Design the base of a pack that stores six single-use filter tools. Datum: pack centre at the seam, z up, with room down to z=-4 mm.

The cover's rim is a 62.8 x 47.6 mm oval with finger bites of 10.6 mm radius centred at (0, ±26.1) and (±25.6, ±17.4). Tool origins are (0, ±9.3) and (±13.7, ±5.5), each with y towards its bite's centre.

In tool axes:
- plate 13 wide, 1.4 thick, notched for a 3 mm round at (0.6, 1)
- 2.3 mm bosses at x=±3.75
- new filter at x=-3.75, 2 mm across, reaching y=-1.8
- bare barb at x=3.75, 1.15 wide, reaching y=-0.8

A used PP filter on that barb, 1.5 mm in diameter and length with its end chamfered to 1.3 mm, must stop the tool over 0.9 mm short.

The cover's 1.1 mm pegs run from z=1.45 to -0.05 on the notch centres, (±24, 0) and (±10.7, ±16.5).

Loads: 50 N pinch, 20 N push on a tool. Yearly: 2,000,000.

The pockets all open at the seam, so a straight-pull ABS moulding forms them without slides. Each is 13.4 mm wide, 0.2 mm clear of the tool a side, and 1.45 mm deep, which clears the bosses. Raised rails along the edges come within 0.15 mm of the plate and guide it.

A 3 mm post stands in every notch and at the six other pegs. Its 1.2 mm bore takes the peg and avoids a sink mark. The post stops at z=1.30, which leaves 0.15 mm under the cover for a weld bead. A 20 N push at the seam bends it to 20 x 1.45 / 2.58 mm³ = 11 MPa, low for ABS.

The barb gets a slot 1.3 mm wide that begins at y=-0.1. A used filter meets it 1.4 mm from home. The slot's mouth is left square so that it does not guide the filter in, but the filter's own end is chamfered to the slot's width, so only that chamfer bears. The stop can be felt, yet it will not hold against a 20 N push: even a square 1.5 mm end would overlap the slot's sides by only 0.1 mm², which makes 200 MPa, and PP yields at about 30 MPa. So the part as drawn misses the need at that push, which takes 20 / 30 = 0.67 mm² of PP. The slot must also close over and under the barb, here and in the cover, and the barb and its stem must be flattened to pass. At 0.4 mm high they clear an opening 1.3 x 0.7 mm, which leaves over 0.7 mm² of the filter to bear once its chamfer is squashed, still 1.3 mm from home. Before the mould is cut, the push that forces a used filter in must be measured and be over 20 N, and the flatter barb must be shown to pull an old filter out.

The lobes between the bites are cored out to outer walls of 1.4 mm at the seam, which thin to about 1.1 mm where the crown rounds over, and the pocket walls beside them are 1 mm.

CAD program (build123d, mm):

```python
"""Lower shell."""

from functools import cache
from build123d import *

LENGTH, WIDTH, CROWN = 62.8, 47.6, 3.2
OVAL_CURVE = [(1, 0), (1, 0.6), (0.6, 1), (0, 1)]  # Bezier handles of a quarter, a little fuller than an ellipse
CROWN_CURVE = [(1, 0), (0.995, 0.65), (0.85, 1), (0.2, 1)]  # from the seam to the flat middle
SCALLOP_R, SCALLOP_DRAFT, SCALLOP_EDGE_R = 10.6, 3, 0.4
SIDE_Y, CORNER_X, CORNER_Y, CORNER_ANGLE = 26.1, 25.6, 17.4, 45  # centres of the scallops
DIMPLE_D, DIMPLE_DEPTH = 1.4, 0.25
GATE_SUNK = 0.1  # the gate breaks off below the face
GATE_D = 0.8  # the pip in the dimple, wide enough to fill the shell
WALL, RIB, DRAFT, CORE_R, ROOT_R = 1.4, 1, 1, 0.4, 0.3
END_POST_X, SIDE_POST_X, SIDE_POST_Y, PAD_T = 24, 10.7, 16.5, 0.4  # a welded post in each lobe keeps the rim shut
TOOL_W = 13
TIP_GAP = 2.3
PLATE_T = 1.4
TOOL_L = 14.5
PIN_X = 3.75
POCKET_H, PLAY = 1.45, 0.2  # height in each shell; running clearance
POST_X, POST_Y, POST_D = 0.6, 1, 3  # off centre, so that a tool fits one way up only
PEG_D = 1.1
PEG_PLAY = 0.1
WELD_T = 0.15
BAY_L, BAY_CHAMFER, BAY_R = 2.3, 1.8, 0.4
SLOT_W, SHOULDER_W, SHOULDER_GAP = 1.3, 1, 0.1  # the slot passes the barb, and stops a used filter at a light push
RAIL_W, RAIL_FROM, RAIL_TO, RAIL_RAMP, RAIL_PLAY = 1.2, 2, 6.5, 1.2, 0.15
SEAT = TIP_GAP + TOOL_L
POST_H = 2 * POCKET_H - WELD_T
STANDING = (Align.CENTER, Align.CENTER, Align.MIN)
SCALLOPS = [
    Pos(0, -SIDE_Y) * Rot(Z=180),
    Pos(CORNER_X, -CORNER_Y) * Rot(Z=180 + CORNER_ANGLE),
    Pos(CORNER_X, CORNER_Y) * Rot(Z=-CORNER_ANGLE),
    Pos(0, SIDE_Y),
    Pos(-CORNER_X, CORNER_Y) * Rot(Z=CORNER_ANGLE),
    Pos(-CORNER_X, -CORNER_Y) * Rot(Z=180 - CORNER_ANGLE),
]
POCKETS = [scallop * Pos(0, -SEAT) for scallop in SCALLOPS]
POSTS = [pocket * Pos(POST_X, POST_Y) for pocket in POCKETS]
POSTS += [*GridLocations(2 * END_POST_X, 0, 2, 1), *GridLocations(2 * SIDE_POST_X, 2 * SIDE_POST_Y, 2, 2)]


def turned(*outline):
    """A round solid about z, from the (radius, z) corners of its outline."""
    with BuildPart() as solid:
        with BuildSketch(Plane.XZ):
            Polygon((0, outline[0][1]), *outline, (0, outline[-1][1]), align=None)
        revolve(axis=Axis.Z)
    return solid.part


def pillow(inset):
    """The crowned oval above the seam, smaller all over by inset."""
    a, b, h = LENGTH / 2 - inset, WIDTH / 2 - inset, CROWN - inset
    skin = [Face.make_bezier_surface([[(sx * a * x * size, sy * b * y * size, h * z) for x, y in OVAL_CURVE] for size, z in CROWN_CURVE])
            for sx in (1, -1) for sy in (1, -1)]
    rims = Shell(skin).edges().group_by(Axis.Z)
    return Solid(Shell([*skin, Face(Wire(rims[0])), Face(Wire(rims[-1]))]))


@cache
def shell_outside():
    """A half shell before it is hollowed: six finger scallops, and the gate's pip in its dimple."""
    with BuildPart() as body:
        add(pillow(0))
        with BuildSketch():
            with Locations(SCALLOPS):
                Circle(SCALLOP_R)
        extrude(amount=CROWN, taper=-SCALLOP_DRAFT, mode=Mode.SUBTRACT)
        walls = body.faces().filter_by(GeomType.CONE)
        fillet(walls.edges().filter_by_position(Axis.Z, SCALLOP_EDGE_R, CROWN), SCALLOP_EDGE_R)
        with BuildSketch(Plane.XY.offset(CROWN)):
            Circle(DIMPLE_D / 2)
        extrude(amount=-DIMPLE_DEPTH, mode=Mode.SUBTRACT)
        with Locations((0, 0, CROWN - DIMPLE_DEPTH)):
            Cylinder(GATE_D / 2, DIMPLE_DEPTH - GATE_SUNK, align=STANDING)
    return body.part


def pocket_outline():
    """Two side walls, and a back wall that clears the new filter."""
    with BuildSketch() as outline:
        with Locations((0, SEAT)):
            Rectangle(TOOL_W + 2 * PLAY, SEAT + BAY_L, align=(Align.CENTER, Align.MAX))
        chamfer(outline.vertices().group_by(Axis.Y)[0], BAY_CHAMFER)
    return outline.sketch


def pocket_room():
    """Half a pocket: two shoulders flank the slot for the bare pin, and ramped rails guide the tool's edges."""
    rail_z = PLATE_T / 2 + RAIL_PLAY
    with BuildPart() as room:
        with BuildSketch() as plan:
            add(pocket_outline())
            with Locations((PIN_X, -SHOULDER_GAP)), GridLocations(SLOT_W + SHOULDER_W, 0, 2, 1):
                Rectangle(SHOULDER_W, SEAT, align=(Align.CENTER, Align.MAX), mode=Mode.SUBTRACT)
            # the slot's mouth stays square, so that it doesn't help to funnel a used filter in
            fillet(plan.vertices().sort_by_distance((PIN_X, -SHOULDER_GAP, 0))[2:], BAY_R)
        extrude(amount=POCKET_H)
        draft(room.faces().filter_by_position(Axis.Z, PLAY, POCKET_H - PLAY), Plane.XY, DRAFT)
        fillet(room.edges().group_by(Axis.Z)[-1], ROOT_R)
        with BuildSketch(Plane.YZ.offset(TOOL_W / 2 + PLAY - RAIL_W)):
            Polygon((RAIL_FROM, rail_z), (RAIL_TO, rail_z), (RAIL_TO + RAIL_RAMP, POCKET_H), (RAIL_FROM - RAIL_RAMP, POCKET_H), align=None)
        rail = extrude(amount=RAIL_W, mode=Mode.SUBTRACT)
        mirror(rail, Plane.YZ, mode=Mode.SUBTRACT)
    return room.part


@cache
def shell_rooms():
    """All that is hollow in a half shell: the lobes and the middle, cored to an even wall, and six pockets."""
    with BuildSketch() as walled_pocket:
        add(pocket_outline())
        offset(amount=RIB, kind=Kind.INTERSECTION)
        with Locations((0, SEAT)):
            Circle(SCALLOP_R + WALL)
    with BuildPart() as rooms:
        with BuildSketch() as cores:
            Rectangle(LENGTH, WIDTH)
            with Locations(POCKETS):
                add(walled_pocket.sketch, mode=Mode.SUBTRACT)
            fillet([corner for corner in cores.vertices() if abs(corner.X) < LENGTH / 3 and abs(corner.Y) < WIDTH / 4], CORE_R)
        extrude(amount=CROWN, taper=DRAFT)
        add(pillow(WALL), mode=Mode.INTERSECT)
        roofs = rooms.faces().filter_by(GeomType.BEZIER)
        wall_edges = (rooms.faces() - roofs - rooms.faces().filter_by(Plane.XY)).edges()
        fillet([edge for edge in roofs.edges() if edge in wall_edges], ROOT_R)
        with Locations(POCKETS):
            add(pocket_room())
    return rooms.part


def posts():
    """Each takes a peg of the upper shell, and is welded to that shell at its top; those in the pockets hold the tools by their notches."""
    r = POST_D / 2
    with BuildPart() as twelve:
        with Locations(Pos(Z=-POCKET_H)), Locations(POSTS):
            add(turned((r + ROOT_R + PAD_T, -PAD_T), (r, ROOT_R), (r, POST_H)))
            Cylinder((PEG_D + PEG_PLAY) / 2, POST_H, align=STANDING, mode=Mode.SUBTRACT)
    return twelve.part


with BuildPart() as shell:
    add(shell_outside())
    add(shell_rooms(), mode=Mode.SUBTRACT)
    mirror(about=Plane.XY, mode=Mode.REPLACE)
    add(posts())

result = shell.part
```
